An installer fixes this bracket to a busway first; it then guides a 15 kg switch box onto the outlet and holds its front end. The housing is 144.6 mm wide. Measure from its centreline, from the rail face, and down from the line of the bolts.

Two clamping hooks take M6 bolts at 92 mm to each side. Each hook has a 6 mm square key that enters the bracket 12.5 mm to either side of its bolt, and closed it reaches 9.5 mm above and below the bolt line. The box's hanger fastens from the front with M6 bolts at 55 mm to each side, with no access behind. Its 11 mm centre hole slips over the head of an M5 screw that is already in the bracket. Below the hanger, which ends 20 mm below the bolt line, the box leaves 14 mm in front of the bracket's front face, down to 53 mm below the bolt line. The box may lean on the guides with 150 N sideways. Dry, indoors; 2,000 a year.

Guiding and holding can be one piece: a flat plate 226 mm wide for the bolts, with two arms bent back along the housing. It is laser-cut and bent from 4 mm S355. The holes for the hanger's M6 bolts and for the M5 centre screw are tapped, since nobody can reach a nut behind.

The arms sit 20 to 50 mm below the bolt line, clear of the closed hooks. They stand 145 mm apart, which leaves 0.2 mm on each side of the housing, and flare outward over their last 18 mm to find it. At their roots they start 4 mm further out on each side. Without that step, the 4 mm inner bend radius would foul the housing's corners.

Each hook has two 9 mm key holes, so it can be keyed shut or, half a turn round, open. A 6 mm square measures 8.5 mm across its corners and fits. With 150 N at the tip of an arm, 93.5 mm out, the 30 x 4 mm section sees 175 MPa, half of yield.

CAD program (build123d, mm):

```python
"""Alignment bracket. Its arms start wide, so that their bends stand outside the rails."""

from build123d import *

CRANK_T = 4
M6_CLEAR = 6.6
PLAY = 0.2
GUIDE_GAP = 144.6
GUIDE_Y = 279
RAIL_Y = 185.5
HANGER_W = 226
HANGER_H = 34
CLAMP_X = 92
CLAMP_UP = 20
CLAMP_HEEL = 12.5
KEY_HOLE = 9
FRONT_BOLTS = (-55, 55)
CLAMPS = (-CLAMP_X, CLAMP_X)
CLAMP_KEYS = [x + s * CLAMP_HEEL for x in CLAMPS for s in (-1, 1)]  # each hook is keyed shut, and keyed open half a turn from there
CUT = Mode.SUBTRACT


def strip(points, t, r=None):
    """The section of a bent strip, from its centre line."""
    with BuildSketch() as section:
        with BuildLine():
            FilletPolyline(*points, radius=(r or t) + t / 2)
        trace(line_width=t)
    add(section.sketch)


def outline(points, r=0, mode=Mode.ADD):
    with BuildSketch() as shape:
        Polygon(*points, align=None)
        if r:
            fillet(shape.vertices(), r)
    add(shape.sketch, mode=mode)


def patch(x0, y0, x1, y1, r=0, mode=Mode.ADD):
    outline([(x0, y0), (x1, y0), (x1, y1), (x0, y1)], r, mode)


def circles(d, points, mode=Mode.ADD):
    with Locations(*points):
        Circle(d / 2, mode=mode)


x, m, reach = (GUIDE_GAP + CRANK_T) / 2 + PLAY, -CRANK_T / 2, GUIDE_Y - RAIL_Y
arm = [(x + CRANK_T, m), (x + CRANK_T, 20), (x, 42), (x, reach - 18), (x + 10, reach)]
with BuildPart() as p:
    with BuildSketch(Plane.XY.offset(-20)):
        strip([(-x, y) for x, y in arm[::-1]] + arm, CRANK_T)
    extrude(amount=-30)
    with BuildSketch(Plane.XZ):
        patch(-HANGER_W / 2, -16, HANGER_W / 2, HANGER_H - CLAMP_UP, 3)
        patch(10 - x, -25, x - 10, 0)
        for d, places in ((M6_CLEAR, CLAMPS), (KEY_HOLE, CLAMP_KEYS), (6, FRONT_BOLTS), (5, [0])):
            circles(d, [(x, 0) for x in places], CUT)
    extrude(amount=CRANK_T)

result = p.part
```
